- The black edge of a toy-like robot arm. It joins the arm's inner shell to its outer cover.
- Levels are measured outward from the arm's inner face. That face leans out by 2 degrees toward the arm's tip, and all levels lean with it. The arm's outline is two half ellipses, which meet 34 below the shoulder axis; it reaches 58 to each side, 36 above the axis and 191 below it. "Inset" means inside this outline.
- The band shows from level 3.5 to 17.5.
- Inner shell: its side lies at an inset of 3.3 to 3.1, up to level 13. Six small barbs, each 14 long, stand out to an inset of 2.4 from level 10.1 to 10.8, and slope back outward from there.
- Cover: its skirt comes in from outside down to level 13, at an inset of 2.2 to 2.3, and is glued.
- A child may swing the arm by its tip with 6.5 N before the shoulder gives way. It doesn't give way to a pull straight outward, which may be harder.
- 6,000 a year; no screws may show.

With no visible screws allowed, the ring snaps on and then carries the glued cover. It is moulded in black ABS, which flexes enough to pass the barbs, needs no paint and bonds well to a cover of the same plastic.

Inside, a step runs round at level 10. Below it the ring is 2.6 to 2.9 thick, above it 1.9 to 2.2. As the ring is pushed on, the barbs' slopes spread it by about 0.5, and then they catch on the step. The thinner upper part leaves room for the cover's skirt, with 4.5 of overlap to glue. Once the skirt is in, the cover closes over the barbs and the ring can't spread off them any more. But the ring still has 0.1 of play under the barbs and 0.2 sideways, and would rattle if the skirt were glued to it alone. Glue must therefore also go on the inner shell's rim at level 13, on which the skirt stands; that shell is ABS too. Inward nothing stops the ring: even at its narrowest, at an inset of 2.9, it clears the shell's side. As the skirt goes in, and until the glue has set, the ring must therefore be held out against the barbs, or it slips below its level.

A pull straight outward bears on the barbs' undersides, which grip the step by 0.5. If only the two nearest the tip took 100 N, that would be 100 / (2 x 14 x 0.5) = 7 MPa, against some 40 at which ABS yields.

The outside is fullest at level 10 and falls back 0.2 to both edges. The mould therefore parts at the step, and each half draws off its own side.

The part in FreeCAD (millimetres):

```python
"""Arm band. z runs out along the shoulder axis from the robot's middle, with y up; the arm's inner face crosses that axis at ARM_X."""

import FreeCAD as App
import Part
from FreeCAD import Vector
import math

ARM_TOP, ARM_WIDEST, ARM_TIP = 36, -34, -191
ARM_HALF = 58
ARM_X, ARM_SPLAY = 170, 2
ARM_BAND = (3.5, 17.5)
ARM_STEP = 10
X = Vector(1, 0, 0)


def splayed(z):
    """The plane that cuts the shoulder's shaft at z and leans out toward the arm's tip."""
    return App.Placement(Vector(0, 0, z), App.Rotation(X, -ARM_SPLAY))


def egg(plane, inset=0.0):
    """The arm's outline: two half ellipses."""
    centre = Vector(0, ARM_WIDEST, 0)
    side = centre - X * (ARM_HALF - inset)
    ends = ((ARM_TOP - ARM_WIDEST, -90, 90), (ARM_WIDEST - ARM_TIP, 90, 270))
    edges = []
    for length, start, end in ends:
        # The long axis runs along y, so the angles count from the top
        ellipse = Part.Ellipse(centre + Vector(0, length - inset, 0), side, centre)
        edges.append(Part.Arc(ellipse, math.radians(start), math.radians(end)).toShape())
    outline = Part.Wire(edges)
    outline.Placement = plane
    return outline


def flipper(*steps):
    """A solid through outlines, each a level out from ARM_X and an inset."""
    return Part.makeLoft([egg(splayed(ARM_X + level), inset) for level, inset in steps], True, True)


low, high = ARM_BAND
band = flipper((low, 0.2), (ARM_STEP, 0), (high, 0.2))
band = band.cut(flipper((low - 1, 2.75), (ARM_STEP, 2.9)))
band = band.cut(flipper((ARM_STEP, 2.2), (high + 1, 2.08)))  # the barbs catch on this step

result = band
Part.show(result)
```
